A panel-cleaning robot carries its wheel and brush shafts in identical bearing units. Design the housing; 2,400 are needed a year.
- It holds two sealed 6002 bearings (15 x 32 x 9) with a spacer between their outer rings, a stack 24 mm long, and a 20 x 28 x 4 lip seal on the wheel side.
- It bolts to a flat plate with a recess Ø40 x 2.2 and four M5 threads on a Ø53 circle. The plate closes the back of the stack.
- The outer rings must not be clamped by the plate.
- Worst shaft loads, measured from the plate's face: 750 N from a belt 26 mm behind it, and 88 N from a wheel up to 102 mm in front.
- Rain, wash water and dust reach it.

Bearings and locating spigot must share one axis, so the housing is turned from 6061-T6, with the spigot and both seats cut in one chucking.

The Ø32 bore is 24 mm long and ends at a shoulder, with the Ø28 seal seat beyond. The spigot is 2 mm long and the recess 2.2, so the housing seats on its flange and the outer rings keep 0.2 mm of float.

Outside, the barrel is Ø44, a 6 mm wall. That is as thick as the screws allow: M5 cap heads, 8.5 across on the Ø53 circle, clear it by 0.25 mm. The flange is Ø64 x 6.

The belt tips the flange with 750 × 26 = 19.5 N m. About its edge, the farthest screw then takes some 0.2 kN. The rear bearing presses on its seat with 2.2 kN over 32 x 9 mm, about 8 MPa.

The part in CadQuery (millimetres):

```python
"""Bearing housing."""

import cadquery as cq

CLEAR = {2.5: 2.7, 3: 3.4, 4: 4.5, 5: 5.5, 6: 6.6, 8: 9}
EDGE = 0.5  # chamfer on bores, spigot and flange
BEARING_6002 = (15, 20.4, 26.6, 32, 9)
SEAT_D = BEARING_6002[3]
HOUSING_D, HOUSING_L, FLANGE_D, FLANGE_T, FLANGE_PCD = 44, 26, 64, 6, 53
PILOT_D, PILOT_L, PILOT_PLAY = 40, 2, 0.06
SEAL_D = 28
SEAL_W = 4
SEAT_END = HOUSING_L - SEAL_W
SIDES = (1, -1)


def cross_of(pcd):
    """Four holes on a bolt circle, on its axes."""
    return [(side * pcd / 2, 0) for side in SIDES] + [(0, side * pcd / 2) for side in SIDES]


FLANGE_SCREWS = cross_of(FLANGE_PCD)


def half_section(points):
    """The half section of a turned piece, from (diameter, z) corners."""
    return cq.Workplane("XZ").polyline([(d / 2, z) for d, z in points]).close()


def housing_corners():
    pilot = PILOT_D - PILOT_PLAY
    return [(SEAT_D + 2 * EDGE, -PILOT_L), (pilot - 2 * EDGE, -PILOT_L), (pilot, EDGE - PILOT_L), (pilot, 0),
            (FLANGE_D - 2 * EDGE, 0), (FLANGE_D, EDGE), (FLANGE_D, FLANGE_T - EDGE), (FLANGE_D - 2 * EDGE, FLANGE_T),
            (HOUSING_D, FLANGE_T), (HOUSING_D, HOUSING_L - 1), (HOUSING_D - 2, HOUSING_L), (SEAL_D + 2 * EDGE, HOUSING_L),
            (SEAL_D, HOUSING_L - EDGE), (SEAL_D, SEAT_END), (SEAT_D, SEAT_END), (SEAT_D, EDGE - PILOT_L)]


housing = (
    half_section(housing_corners())
    .revolve(360, (0, 0, 0), (0, 1, 0))
    .copyWorkplane(cq.Workplane("XY", origin=(0, 0, FLANGE_T)))
    .pushPoints(FLANGE_SCREWS)
    .hole(CLEAR[5])
)

result = housing
```
